Two motor controllers ride on a drone's arm, one above the tube and one below. Each weighs 210 g and rests on two of these supports, 66 mm apart. Design the support.

Datum is the tube's axis. The tube is 50 mm outside, drawn, up to 0.15 mm over size; a small hole may be drilled in its top. The controllers' feet are 8 mm wide along the tube and seat at 28 mm above and below the axis, with M3 screws 29.5 mm to each side. A plastic cover closes each flank: it seats 34 mm from the axis, with one M3 screw level with it.

Expect rotor vibration and 7 g landings. The support must not turn on the tube. 800 a year.

Each support carries half of two controllers, 210 g, so 7 g asks only about 14 N. Vibration and angle matter more than strength.

I make it a closed ring, milled from 6061 plate and bonded to the tube. A split clamp would need ears, and both flanks are taken by the covers. The 50.3 mm bore leaves room for adhesive even on the largest tube. An M4 set screw in the top enters a hole in the tube and fixes the angle while the bond cures.

The outline follows the seats: 68 mm wide and 56 mm high. That leaves 2.9 mm of metal over the bore, and the controllers' M3 threads stand in the thicker corners. Thickness is 8 mm, the width of the controllers' feet.

The part in FreeCAD (millimetres):

```python
"""Controller collar."""

import FreeCAD as App
import Part
from FreeCAD import Vector

PITCH = {3: 0.5, 4: 0.7, 5: 0.8, 6: 1.0, 8: 1.25, 10: 1.5, 14: 1.0}  # M14 is a fine thread
DOWN = Vector(0, 0, -1)
IN = Vector(-1, 0, 0)
BOTH = (1, -1)


def tapped(at, along, size, depth, through=False):
    return at, along, size, depth, through


ARM_D = 50
GLUE_PLAY = 0.3
LEAD_IN = 0.5
COLLAR_T = 8
COLLAR_W = 68
COLLAR_Z = 28
COLLAR_SCREW = 29.5
COLLAR_BORE = ARM_D + GLUE_PLAY
COLLAR_HOLES = [tapped(Vector(0, y * COLLAR_SCREW, s * COLLAR_Z), Vector(0, 0, -s), 3, 7) for s in BOTH for y in BOTH]
COLLAR_HOLES += [tapped(Vector(0, s * COLLAR_W / 2, 0), Vector(0, -s, 0), 3, (COLLAR_W - ARM_D) / 2 + 0.5, True) for s in BOTH]
COLLAR_HOLES += [tapped(Vector(0, 0, COLLAR_Z), DOWN, 4, COLLAR_Z - ARM_D / 2 + 0.5, True)]


def rod(at, along, d, length):
    return Part.makeCylinder(d / 2, length, at, along)


def cut_holes(shape, bores):
    """Threads stand at their major diameter; a blind one has its tapping hole three pitches deeper."""
    for at, along, d, depth, through in bores:
        shape = shape.cut(rod(at, along, d, depth))
        if not through:
            shape = shape.cut(rod(at, along, d - PITCH[d], depth + 3 * PITCH[d]))
    return shape


def seat(shape, at, along, d, depth):
    """A bore with a lead-in at its mouth."""
    shape = shape.cut(rod(at, along, d, depth))
    return shape.cut(Part.makeCone(d / 2 + LEAD_IN, d / 2, LEAD_IN, at, along))


collar = Part.makeBox(COLLAR_T, COLLAR_W, 2 * COLLAR_Z, Vector(-COLLAR_T / 2, -COLLAR_W / 2, -COLLAR_Z))
collar = collar.makeFillet(1, [e for e in collar.Edges if e.BoundBox.XLength > COLLAR_T / 2])
collar = seat(collar, Vector(COLLAR_T / 2, 0, 0), IN, COLLAR_BORE, COLLAR_T)
collar = cut_holes(collar, COLLAR_HOLES)

result = collar
Part.show(result)
```
